Four of these are needed a year, two for each test rover. Each joins a suspension lever to a balance bar and carries up to 1.6 kN, in push and in pull. It screws into two female M8 rod ends, one right-handed and one left-handed, whose ball centres stand 140 mm apart. Each rod end measures 36 mm from ball centre to the end of its shank, has 16 mm of thread, and is locked by a 4 mm thick nut. The distance must be adjustable in place, with the rod ends still bolted on, to level the rover's body. Sand and dust reach the part.

Adjustment with both ends bolted on means a turnbuckle: a right-hand M8 thread at one end and a left-hand one at the other. I turn it from stainless 303, so the exposed threads stay free to move.

With 12 mm screwed into each rod end the rod is 140 - 2 x (36 - 12) = 92 mm long. Each thread is 20 mm: 12 in the rod end, 4 for the nut, and 4 left for shortening.

A 3 mm wide relief, 6.4 mm across, ends each thread cleanly. It is the weakest section: 1,600 N / 32 mm² = 50 MPa. Even if the whole 140 mm were that thin, it would buckle only at about 8 kN.

The middle is 10 mm thick and has a 3 mm cross hole. A pin through it turns the rod where a spanner has little room.

CAD program (FreeCAD, mm):

```python
"""Link rod."""

import FreeCAD as App
import Part
from FreeCAD import Vector

BAR_X = 140
SHANK_L = 36
LINK_D, LINK_ENGAGED, LINK_THREAD, LINK_RELIEF, LINK_RELIEF_D = 10, 12, 20, 3, 6.4
LINK_L = BAR_X - 2 * (SHANK_L - LINK_ENGAGED)


def half_section(points):
    """A face for revolving about z, from (radius, z) corners."""
    corners = [Vector(r, 0, z) for r, z in points]
    return Part.Face(Part.makePolygon(corners + corners[:1]))


edge = 0.8
thread_r = 8 / 2
relief_r = LINK_RELIEF_D / 2
body_r = LINK_D / 2
shoulder = LINK_THREAD + LINK_RELIEF

# M8, right-hand at z = 0 and left-hand at the far end
rod = half_section([
    (0, 0),
    (thread_r - edge, 0),
    (thread_r, edge),
    (thread_r, LINK_THREAD),
    (relief_r, LINK_THREAD),
    (relief_r, shoulder),
    (body_r - edge, shoulder),
    (body_r, shoulder + edge),
    (body_r, LINK_L - shoulder - edge),
    (body_r - edge, LINK_L - shoulder),
    (relief_r, LINK_L - shoulder),
    (relief_r, LINK_L - LINK_THREAD),
    (thread_r, LINK_L - LINK_THREAD),
    (thread_r, LINK_L - edge),
    (thread_r - edge, LINK_L),
    (0, LINK_L),
]).revolve(Vector(0, 0, 0), Vector(0, 0, 1), 360)

LINK_TOMMY = Part.makeCylinder(3 / 2, LINK_D + 2, Vector(LINK_D / 2 + 1, 0, LINK_L / 2), Vector(-1, 0, 0))

result = rod.cut(LINK_TOMMY)
Part.show(result)
```
